- First gear of a toy drone's rotor drive.
- Motor shaft: 1 mm, plain, standing 5 mm out of the motor's face. A nose 3 mm across takes the first 0.5 mm.
- Mating wheel: acetal, 68 teeth, module 0.3, pressure angle 20°, profile shift −0.3; centres 11.55 mm apart. Its teeth lie between 1.3 and 3.4 mm from the motor's face.
- Torque up to 1.25 mN·m; about 30,600 rpm in hover.
- Runs dry, in air that may carry dust and bits of grass.
- It must neither slip on the shaft nor split. 400,000 a year.

The centres settle the tooth count: 2 × 11.55 / 0.3 − 68 = 9. So few teeth are undercut at the root, and a profile shift of +0.3 thickens them again. It also cancels the wheel's −0.3, so the centre distance stays standard.

The tooth force is only 1.25 mN·m / 1.35 mm = 0.93 N. Moulded PA6 carries that, and running it on acetal avoids a pair of like plastics. A width of 3 mm covers the wheel's 2.1 mm with about 0.4 mm to spare at each end, so the wheel stays fully in mesh when lift raises it by its 0.4 mm of end play.

Between bore and tooth root there is only about 0.5 mm of plastic, and a plain tight bore would strain all of it. So the bore is only 0.01 mm under the shaft, and three small ribs in it do the gripping: they are 0.09 mm tight and crush locally. They have a lead-in on the motor's side, where the shaft enters.

The part in build123d (millimetres):

```python
"""Pinion. z = 0 is the end away from the motor; the end at z = 3 sits 0.9 mm from the motor's face."""

import math
from build123d import *

RIB_DRAFT = 0.6
MODULE = 0.3
PINION_TEETH = 9
PRESSURE_ANGLE = 20
SHIFT = 0.3
DEDENDUM = 1.4
PINION_THINNED = 0.02
PINION_WIDTH = 3
PINION_BORE = 0.99
CRUSH = 0.09
MOTOR_SHAFT_D = 1


def tan(degrees):
    return math.tan(math.radians(degrees))


def polar(r, degrees):
    return r * math.cos(math.radians(degrees)), r * math.sin(math.radians(degrees))


def facet(*corners):
    return Face(Wire.make_polygon(corners))


def turned(rows, x=0, y=0):
    """A solid of revolution through rows (r, z) about an upright axis."""
    profile = facet(*((x + r, y, z) for r, z in [(0, rows[0][1]), *rows, (0, rows[-1][1])]))
    return Solid.revolve(profile, 360, Axis((x, y, 0), (0, 0, 1)))


def post(d, z0, z1, x=0, y=0, draft=RIB_DRAFT):
    """A round boss or core pin, d across at its tip z1, that widens toward its root z0."""
    return turned([(d / 2 + abs(z1 - z0) * tan(draft), z0), (d / 2, z1)], x, y)


def across_x(profile, half=60):
    """A (y, z) profile extruded to both sides."""
    return Solid.extrude(facet(*((-half, y, z) for y, z in profile)), (2 * half, 0, 0))


def crush_ribs(d, z0, z1, x=0, count=4, width=0.6):
    """Ribs without draft that grip a round part d across; it enters over their lead-in at z0."""
    grip, lead = (d - CRUSH) / 2, z0 + math.copysign(0.6, z1 - z0)
    blade = across_x([(grip, z1), (grip, lead), (grip + 0.35, z0), (grip + 0.6, z0), (grip + 0.6, z1)], width / 2)
    return [Location((x, 0, 0), 45 + 360 * k / count) * blade for k in range(count)]


def gear_outline(teeth, shift, thinned):
    """Involute teeth, the first centred on +x; each flank is the arc through three of its points."""
    pitch, alpha = MODULE * teeth / 2, math.radians(PRESSURE_ANGLE)
    base, tip, root = pitch * math.cos(alpha), pitch + MODULE * (1 + shift), pitch - MODULE * (DEDENDUM - shift)
    thick = MODULE * (math.pi / 2 + 2 * shift * math.tan(alpha)) - thinned
    start = max(base, root)

    def flank(r, tooth, side):
        roll = math.acos(min(base / r, 1))
        half = thick / (2 * pitch) + math.tan(alpha) - alpha - math.tan(roll) + roll
        return polar(r, 360 * tooth / teeth + side * math.degrees(half))

    edges = []
    for k in range(teeth):
        up, down = ([flank(r, k, side) for r in (start, (2 * start + tip) / 3, tip)] for side in (-1, 1))
        edges += [Edge.make_three_point_arc(*up), Edge.make_line(up[2], down[2]), Edge.make_three_point_arc(*reversed(down))]
        gap = [down[0], *([flank(root, k, 1), flank(root, k + 1, -1)] if root < base else []), flank(start, k + 1, -1)]
        edges += [Edge.make_line(a, b) for a, b in zip(gap, gap[1:])]
    return Face(Wire(edges))


with BuildPart() as pinion:
    extrude(gear_outline(PINION_TEETH, SHIFT, PINION_THINNED), amount=PINION_WIDTH, dir=(0, 0, 1))
    bore = post(PINION_BORE, -1, PINION_WIDTH + 1, draft=0)
    add(bore.cut(*crush_ribs(MOTOR_SHAFT_D, PINION_WIDTH, 0, count=3, width=0.4)), mode=Mode.SUBTRACT)

result = pinion.part
```
